Three rows of six ferrite magnets (0.44 T, 57 degrees of arc, 7 mm thick, 49.8 mm inside diameter) sit on this core in a servo motor, and it must close their magnetic circuit and pass 23 Nm to the shaft. The magnets fill 135 mm between two end rings. The shaft seat is 30 s6, 0.035 to 0.048 mm over size, and bears on 24 mm at each end of that length; the core goes on from one end. The field turns with the rotor, which runs at 2,000 rpm and up to 115 °C; 3,000 a year.

Because the field stands still in the rotor, the core needs no laminations. A solid ring of S355 does, turned from thick-walled tube to save boring.

The wall is 9.9 mm. Half a pole's flux passes through it: 12.4 mm x 0.44 T / 9.9 mm = 0.55 T, far from saturation.

A 30 H7 bore on the s6 seat grips by at least 0.014 mm, about 30 MPa. Over some 35 mm of contact and with friction of 0.1, that holds about 150 Nm against 23, so there is no key. Heated to 280 °C, the bore opens by about 0.09 mm and slides on.

At the end that meets the shaft first, the bore is eased to 31 mm for 12 mm. That guides the hot core on, and leaves 123 mm to be bored in one pass.

The model, in FreeCAD:

```python
"""Rotor core."""

import FreeCAD as App
import Part
from FreeCAD import Vector

LEAD_IN = 0.5
LAMINATION_T = 0.5
LAMINATIONS = 246
STACK_L = LAMINATION_T * LAMINATIONS
ROTOR_D, BANDAGE_T = 64.6, 0.4
OVERHANG = 6  # core and magnets stand out of the stack at both ends, and add their flux to its teeth
CORE_L = STACK_L + 2 * OVERHANG
MAGNET_T = 7
CORE_D, CORE_BORE = ROTOR_D - 2 * BANDAGE_T - 2 * MAGNET_T, 30
CORE_MOUTH_D, CORE_MOUTH_L = 31, 2 * OVERHANG  # the bore is eased where it meets the shaft first, and the rest is bored in one pass


def half_section(points):
    """The face of a turned shape through corners (radius, z)."""
    corners = [Vector(r, 0, z) for r, z in points]
    return Part.Face(Part.makePolygon(corners + corners[:1]))


CORE_MOUTH = [(CORE_MOUTH_D / 2 + LEAD_IN, CORE_L), (CORE_MOUTH_D / 2, CORE_L - LEAD_IN), (CORE_MOUTH_D / 2, CORE_L - CORE_MOUTH_L + 1), (CORE_BORE / 2, CORE_L - CORE_MOUTH_L)]

r0, r1 = CORE_BORE / 2, CORE_D / 2
section = half_section([
    (r0 + LEAD_IN, 0),
    (r1 - LEAD_IN, 0),
    (r1, LEAD_IN),
    (r1, CORE_L - LEAD_IN),
    (r1 - LEAD_IN, CORE_L),
    *CORE_MOUTH,
    (r0, LEAD_IN),
])
core = Part.makeSolid(section.revolve(Vector(0, 0, 0), Vector(0, 0, 1), 360))

result = core
Part.show(result)
```
